A pneumatic gripper's two side plates need something to stand on. That is this part, bolted to the front of a compact air cylinder.

The cylinder's face is 75 mm square, with four M6 bolts coming through it on a 60 mm square and standing 10 mm out. Its 20 mm rod runs out on the axis. On the rod sits a yoke, 16 mm high where it passes this part and 29 mm wide across the side plates. It comes back to 21.7 mm from the cylinder's face.

The side plates are 30 mm apart inside and start 12 mm in front of that face. Each is located by 5 mm dowels 30 mm above and below the axis and held by M4 screws at 21 mm, all 19 mm from the cylinder.

The jaws grip 168 mm from the cylinder and can be pulled across the side plates with 1,400 N. Weight counts, as the wrist lifts it. Hot castings and spray. 200 a year.

Aluminium 6061-T6 keeps the wrist's load down, and one milled piece avoids a joint at the most loaded place. It is a 75 mm square plate, 12 mm thick, with two lugs standing 13 mm forwards.

In the 12 mm plate each M6 bolt has 10 mm of thread, which is enough in aluminium at this load. The pull puts 1,400 N x 0.168 m / (2 x 0.06 m) = 2 kN on each of two bolts.

The lugs are 30 mm wide and set the side plates' spacing. They begin 12 mm from the axis, so the 16 mm yoke passes with 4 mm to spare above and below. The rod has a 22 mm hole.

Dowels carry the side plates, since the pull tries to slide one forwards and the other back. Their holes are reamed straight through each lug, so both plates line up. The M4 threads are cut from both sides, 11.3 mm deep, and do not meet.

CAD program (CadQuery, mm):

```python
"""Gripper base.

X points forwards and counts from the plate's front face, 12 mm in front of the cylinder's face; Y runs across the side plates, Z up.
"""

import cadquery as cq

PITCH = {3: 0.5, 4: 0.7, 5: 0.8, 6: 1, 8: 1.25, 10: 1.5}
CORE = {3: 2.5, 4: 3.3, 5: 4.2, 6: 5, 8: 6.8, 10: 8.5}
LEAD_IN = 0.5
PRESS = 0.02  # comes off the seat of a dowel or bearing


def grid(us, vs):
    return [(u, v) for u in us for v in vs]


DOWEL_D = 5
GRIP_SQUARE = 75
GRIP_BOLTS = grid((-30, 30), (-30, 30))  # 63 mm compact cylinder
GRIP_BASE_T = 12
GRIP_GAP = 30
GRIP_LUG_L = 13
GRIP_CHEEK_SCREWS = [(7, -21), (7, 21)]
GRIP_CHEEK_DOWELS = [(7, -30), (7, 30)]
ROD_WAY = 22


def tap(body, plane, points, m, depth):
    """Blind threads, drilled three pitches deeper."""
    return (
        body.copyWorkplane(cq.Workplane(plane))
        .pushPoints(points)
        .hole(m, depth)
        .pushPoints(points)
        .hole(CORE[m], depth + 3 * PITCH[m])
    )


def seat(body, plane, points, d):
    """Through bores that fit, with a lead-in."""
    return (
        body.copyWorkplane(cq.Workplane(plane))
        .pushPoints(points)
        .cskHole(d, d + 2 * LEAD_IN, 90)
    )


base = (
    cq.Workplane("YZ", origin=(-GRIP_BASE_T, 0, 0))
    .rect(GRIP_SQUARE, GRIP_SQUARE)
    .extrude(GRIP_BASE_T)
    .edges("|X")
    .fillet(5)
    .faces("<X")
    .workplane(origin=(0, 0, 0))
    .hole(ROD_WAY)
    .pushPoints(GRIP_BOLTS)
    .hole(6)
)

lug = (
    cq.Workplane("XY", origin=(0, 0, 12))
    .box(GRIP_LUG_L, GRIP_GAP, GRIP_SQUARE / 2 - 12, centered=(False, True, False))
)
base = base.union(lug).union(lug.mirror("XY"))

for way in (-1, 1):
    cheek = cq.Plane(origin=(0, way * GRIP_GAP / 2, 0), xDir=(1, 0, 0), normal=(0, way, 0))
    base = tap(base, cheek, GRIP_CHEEK_SCREWS, 4, 11.3)

front = cq.Plane(origin=(0, -GRIP_GAP / 2, 0), xDir=(1, 0, 0), normal=(0, -1, 0))
base = seat(base, front, GRIP_CHEEK_DOWELS, DOWEL_D - PRESS)

result = base
```
